The wiring room at the back of a servomotor needs a lid that a fitter can take off to reach the plugs. It must keep out water jets, at housing temperatures near 120 °C.

From the motor axis, x across and y up, the housing's rear face spans x = ±36 and y = -36 to 44.5. Its lower corners are cut back to x = ±26 below y = -28. Above y = 28 it is ±26 wide, and from y = 36 up it is ±29. A rubber ring lies in a groove in this face and stands 0.3 mm proud; its line reaches y = 41.8 at the top and -33.6 at the bottom. M3 threads, 8 deep, sit at x ±29, y ±23.8, outside the ring. The lid should close on the face itself, not on the rubber. The lid mustn't overhang the housing. 3,000 a year.

The seal's top run lies 18 mm beyond the upper screws, so the lid has to press it down from a distance. That calls for a stiff plate: S235 sheet, 3.42 mm thick. It is flat, so laser cutting finishes the shape, and paint protects it.

The plate closes on the housing's face and squeezes the ring by its 0.3 mm, however hard the screws are pulled. Heat does not trouble steel, and a flat lid has nothing to warp or creep.

The outline follows the housing a little inside its edge: ±35.7 mm wide, from y = -35.7 to 43.7, with corners rounded at 1.2 mm. That covers the groove everywhere and leaves no lip to catch on. The four holes are 3.4 mm for M3 screws.

The part in CadQuery (millimetres):

```python
"""Rear cover."""

import cadquery as cq

PLATE_T = 3.42  # 10 gauge sheet
CLEARANCE = {2.5: 2.9, 3: 3.4, 4: 4.5, 6: 6.6, 8: 9, 10: 10.5}
MOTOR_HALF = 36.5
EDGE_R = 1.2
BLOCK_TOP, BLOCK_X, PAD_HALF, PAD_UNDER, PAD_TOP = 28.5, 26.5, 29.5, 35.5, 44.5
REAR_SCREWS = [(sx * 29, sy * 23.8) for sx in (-1, 1) for sy in (-1, 1)]  # outside the gasket
REAR_COVER_INSET = 0.8


def rear_outline(top, inset=0):
    """The rear housing's section: a block to each side, and the plugs' pad above."""
    right = [(BLOCK_X, inset - MOTOR_HALF), (BLOCK_X, inset - BLOCK_TOP), (MOTOR_HALF, inset - BLOCK_TOP), (MOTOR_HALF, BLOCK_TOP - inset), (BLOCK_X, BLOCK_TOP - inset),
             (BLOCK_X, PAD_UNDER + inset), (PAD_HALF, PAD_UNDER + inset), (PAD_HALF, top)]
    points = [(x - inset, y) for x, y in right] + [(inset - x, y) for x, y in right[::-1]]
    return cq.Sketch().polygon(points + points[:1]).vertices().fillet(EDGE_R).reset()


cover = (
    cq.Workplane("XY")
    .placeSketch(rear_outline(PAD_TOP - REAR_COVER_INSET, REAR_COVER_INSET))
    .extrude(PLATE_T)
    .faces(">Z")
    .workplane(origin=(0, 0, PLATE_T))
    .pushPoints(REAR_SCREWS)
    .hole(CLEARANCE[3])
)

result = cover
```
